The part: the shoulder that narrows a rotating cooking drum toward its mouth.

Datum is the seam with the drum's cylinder, which is 700 outside and 692 inside. At 157 above it the pouring lip begins, with an opening of 546. Both neighbours are welded on, and so are three guide vanes inside.

The drum pours with its axis 40° below the horizontal, and turns meanwhile, so that the vanes carry the food out over the shoulder's low side, which must fall toward the mouth. Batches weigh 50 kg. The inside touches food, is fired to about 250 °C and is scrubbed daily, so it can have no step, crevice or open joint.

Volume: 80 a year.

Food slides out only if the wall leans less than 40° to the axis. Going from 692 to about 544 inside over 138 of height gives 28°, so at full pour the low side still falls 12°. Food doesn't slide down that by itself if its friction on the steel exceeds tan 12° = 0.21, as that of sticky food does: the drum must turn, and its vanes bring the food out.

Rolled from flat sheet, a cone would have a lengthwise seam in the food and no rounded shoulder. Spinning gives the whole shape from one round blank over a mandrel, which suits 80 a year. The material is 304, 4 mm thick like a cylinder of 700 over 692, so the butt seam is flush on both faces.

At the wide end the cone turns into a straight skirt through an inside radius of 12. That leaves some 13 mm of plain cylinder, and the seam stays off the bend. At the narrow end the blank is spun with a flat foot, which is then cut out to 546, within its knuckle. What remains of the curve meets the lip flush inside and opens outward as a ready V for the weld.

The part in build123d (millimetres):

```python
"""Drum cone, upside down: z = 0 is the inside face of the foot before it is cut out, the seam with the cylinder is at z = 154, and the lip begins at z = -3."""

import math
from build123d import *

THIN = 1.5
SKIN = 2
WALL = 3
WEB = 6
BEND = {THIN: 2, SKIN: 2, WALL: 4, WEB: 9}  # inside radius for each gauge
DRUM_R = 350
DRUM_T = 4
SEAM_Z = 512
CONE_Z = 528
NECK_Z = 666
NECK_R = 272
SHOULDER_R = 12
THROAT_R = NECK_R + 1  # cone and lip are spun with a foot, which is cut out to its knuckle: the neck is flush inside, with a V for the weld outside
Z = Vector(0, 0, 1)


def inset(corners, by, closed=True):
    """The corners of the line that runs that far to the left."""
    points, moved = [Vector(*p) for p in corners], []
    ways = [(b - a).normalized() for a, b in zip(points, points[1:] + points[:closed])]
    for k, point in enumerate(points):
        before, after = Z.cross(ways[k - 1 if k or closed else 0]), Z.cross(ways[min(k, len(ways) - 1)])
        point = point + (before + after) * (by / (1 + before.dot(after)))
        moved.append((point.X, point.Y))
    return moved


def turn_at(corners, k):
    """How far a line turns at a corner, in radians, to the left positive."""
    a, b, c = (Vector(*corners[i % len(corners)]) for i in (k - 1, k, k + 1))
    return math.atan2((b - a).cross(c - b).Z, (b - a).dot(c - b))


def strip(corners, t, radii=None):
    """Section of bent sheet that lies to the left of the line through the corners; radii are inside ones."""
    back = inset(corners, t, closed=False)
    with BuildSketch() as section:
        Polygon(*corners, *back[::-1], align=None)
        for k, radius in enumerate(radii or [BEND[t]] * (len(corners) - 2), 1):
            inner, outer = (back[k], corners[k]) if turn_at(corners, k) > 0 else (corners[k], back[k])
            fillet(section.vertices().sort_by_distance((*inner, 0))[0], radius)
            fillet(section.vertices().sort_by_distance((*outer, 0))[0], radius + t)
    return section.sketch


CONE_LINE = ([(0, 0), (NECK_R, 0), (DRUM_R - DRUM_T, NECK_Z - CONE_Z), (DRUM_R - DRUM_T, NECK_Z - SEAM_Z)], [DRUM_T, SHOULDER_R])
line = CONE_LINE
t = DRUM_T
hole = 2 * THROAT_R

corners, radii = line
with BuildPart() as shell:
    revolve(Plane.XZ * strip(corners[::-1], t, radii[::-1]), Axis.Z)
    Hole(hole / 2)

result = shell.part
```
